A spindle rotor running at 24,000 rpm must be balanced to G2.5 in two planes, one at each end of its core, without cutting into the copper cage. Taking the core's end face as datum, the cage's end ring stands 7 mm out from it, 39 mm inside and 52.5 mm outside. The shaft seat is 32.04 mm, and at the front end a 42 mm shaft shoulder begins 14 mm from the core. The stationary end winding leaves a 58 mm bore around all this, and the finished rotor goes in through the 54 mm stator bore. The correction must be quick to change on the balancing machine and stay put at speed. One part should serve both ends, 4,000 a year.

Drilling the copper rings would be the cheap way to balance, but the brief rules it out, so the correction gets its own steel ring with threaded holes. Twelve M3 holes on a 46 mm circle take set screws wherever the machine asks for weight, and a screw can be moved if the first try is off. The holes run right through the flange, so a screw has nothing to tighten against and could work loose at speed. I therefore leave the screws dry only while the rotor is being balanced. Once the balance is right, each is taken out in turn, wetted with medium-strength thread locker and put back to the same depth, before the rotor goes into the stator.

The ring is stepped. A 38 mm hub, 8 mm long, reaches through the cage ring to the core, and a 52 mm flange, 6 mm thick, stands 1 mm clear of the copper. Together they fill the 14 mm up to the shaft shoulder. The flange clears the winding by 3 mm all round and passes the stator bore with 1 mm.

The 32 mm bore is shrunk on by 0.04 mm. That stretches the thin hub by at most 0.04 / 32 × 206,000 = 258 N/mm², so I choose 42CrMo4. The ring is turned, drilled, ground and blackened.

The model, in build123d:

```python
"""Balance ring. One of the rotor's two balancing planes; its holes take M3 set screws where the measured unbalance asks.
Medium-strength thread locker holds the final screws.

z = 0 is the flange's outer face, 14 mm from the core's end face; z runs toward the core.
"""

from build123d import *

EDGE = 0.5
SMALL_SCREW = 3
ROTOR_BORE = 32
BALANCE_D, BALANCE_T, BALANCE_HUB_D, BALANCE_L, BALANCE_HOLES, BALANCE_CIRCLE = 52, 6, 38, 14, 12, 46


def half_section(*corners):
    """The sketch of a turned piece. A corner is (diameter, z) or (diameter, z, chamfer)."""
    with BuildSketch(Plane.XZ) as sketch:
        Polygon(*[(d / 2, z) for d, z, *_ in corners], align=None)
        for d, z, size in (corner for corner in corners if len(corner) == 3):
            chamfer(sketch.vertices().sort_by_distance((d / 2, z))[0], size)
    return sketch.sketch


with BuildPart() as balance:
    revolve(half_section((ROTOR_BORE, 0, EDGE), (BALANCE_D, 0, EDGE), (BALANCE_D, BALANCE_T, EDGE), (BALANCE_HUB_D, BALANCE_T),
                         (BALANCE_HUB_D, BALANCE_L, EDGE), (ROTOR_BORE, BALANCE_L, EDGE)), Axis.Z)
    with PolarLocations(BALANCE_CIRCLE / 2, BALANCE_HOLES):
        Hole(SMALL_SCREW / 2)

result = balance.part
```
